At each end of a four-cell AAA row in a toy, this piece takes the current, up to 2 A, from the last cell to the circuit board. It sits on a wall whose top is z = 0, 1.8 mm thick there, with 0.6 mm chamfers along both top edges and 1° of draft on each face; the cell's axis is at z = -6.45, the wall has a slot 5.8 mm wide, open at the top, in front of the cell, and the next cell is 11.3 mm to the side. The wall at the cell's other end stands 49.4 mm away, mid-plane to mid-plane, and carries a leaf of the same shape. On the wall's other side, the board's top is at z = -7.6, 1.2 mm thick, with a 1.4 mm hole 3.2 mm from the wall's mid-plane. Cells from 43.3 to 44.5 mm long must make contact and be changed by hand, and 100,000 pieces go out yearly.

The cell's length varies by 1.2 mm, so the contact has to spring. It is stamped and bent from 0.2 mm stainless spring steel and nickel plated, so that the tag takes solder.

It is a comb that hangs over the wall. The middle finger, 5 mm wide, comes down in the slot at a slant and presses on the cell; the slot lets it flex back into the wall. I expect about 1.3 N on the shortest cell, to be tested. Two tongues, 1.6 mm wide, go over the solid wall on either side of the slot and pinch it, so no screw is needed. The whole comb is 9.8 mm wide and stays clear of the next cell's contact.

The program draws the contact in its free shape, with 66° at the leaf's second bend and 100° at the tongues'. With 74° and 90°, about as it sits on the wall and a cell, its leaf and the one at the cell's other end would stand 43.7 mm apart and miss the shortest cell by 0.4 mm, and the tongues would hardly pinch. The free leaves stand 42.1 mm apart, and the shortest cell pushes each back by 0.6 mm. The tongues' tips stand 0.9 mm from the comb's back, so the wall's top, 0.6 mm wide between its chamfers, enters and spreads them.

From its foot a 1.2 mm tag steps out 2.2 mm and goes down through the board, ending 1 mm below it. That saves a wire and one of its two joints. All bends have a 0.8 mm inside radius.

CAD program (OpenSCAD, mm):

```openscad
// End contact, drawn in its free shape, before the wall spreads its tongues and a cell pushes its leaf back. Its tag is soldered into the board before the contact goes over the wall

$fn = 96;
eps = 0.01;

BAY_WALL = 1.8;
CONTACT_T = 0.2;
CONTACT_R = 0.8;
CONTACT_BACK = 4.4;
CONTACT_ROOT = 2.2;
LEAF_W = 5;
TONGUE_W = 1.6;
TONGUE_L = 5;
CONTACT_SLIT = 0.8;
CONTACT_TOP = BAY_WALL - 2 * CONTACT_R;
LEAF_L = 6.3;
LEAF_ANGLE = 66;  // free
LEAF = [[CONTACT_BACK, 90], [CONTACT_TOP, LEAF_ANGLE], [LEAF_L, 38], [1.4, 0]];  // straight, then bend
TONGUE = [[CONTACT_BACK, 90], [CONTACT_TOP, 100], [TONGUE_L, 0]];  // bent past 90, so that it pinches the wall
TAG_W = 1.2;
TAG_FLAT = 0.4;
TAG = [[TAG_FLAT, -90], [TAG_FLAT, 90], [2.4, 0]];  // steps out from an end contact's foot and goes down through the board

foot = -CONTACT_R - CONTACT_BACK;

// A place on the middle of the sheet is [x, z, heading].
function forward(at, length) =
    [at[0] + length * cos(at[2]), at[1] + length * sin(at[2]), at[2]];

function bend(at, turn) =
    turn == 0 ? [at] :
    let (
        r = sign(turn) * (CONTACT_R + CONTACT_T / 2),
        centre = [at[0] - r * sin(at[2]), at[1] + r * cos(at[2])],
        steps = ceil(abs(turn) * $fn / 360)
    )
    [for (i = [0 : steps])
        let (a = at[2] + turn * i / steps)
        [centre[0] + r * sin(a), centre[1] - r * cos(a), a]];

function course(run, at, side, i = 0) =
    i == len(run) ? [] :
    let (arc = bend(forward(at, run[i][0]), -side * run[i][1]))
    concat(arc, course(run, arc[len(arc) - 1], side, i + 1));

// The point beside a place, on one of the two faces of the sheet
function point(at, out) =
    [at[0] - out * CONTACT_T / 2 * sin(at[2]), at[1] + out * CONTACT_T / 2 * cos(at[2])];

// One finger, from the foot of the contact's back up over the wall's top, which is z = 0, or downward. The cell lies toward +x.
// It starts lap behind the foot.
module contact_finger(run, width, heading = 90, lap = 0) {
    at = [-(BAY_WALL + CONTACT_T) / 2, foot, heading];
    places = concat([forward(at, -lap)], course(run, at, sign(heading)));
    rotate([90, 0, 0])
        linear_extrude(height = width, center = true)
            polygon(concat(
                [for (place = places) point(place, 1)],
                [for (i = [len(places) - 1 : -1 : 0]) point(places[i], -1)]
            ));
}

TONGUE_Y = (LEAF_W + TONGUE_W) / 2 + CONTACT_SLIT;
TERMINAL_FINGERS = [[-TONGUE_Y, TONGUE_W, TONGUE], [0, LEAF_W, LEAF], [TONGUE_Y, TONGUE_W, TONGUE]];

union() {
    root_w = 2 * TONGUE_Y + TONGUE_W;
    translate([-(BAY_WALL + CONTACT_T) / 2, 0, foot])
        translate([-CONTACT_T / 2, -root_w / 2, 0])
            cube([CONTACT_T, root_w, CONTACT_ROOT]);
    for (finger = TERMINAL_FINGERS)
        translate([0, finger[0], 0])
            contact_finger(finger[2], finger[1]);
    contact_finger(TAG, TAG_W, heading = -90, lap = eps);
}
```
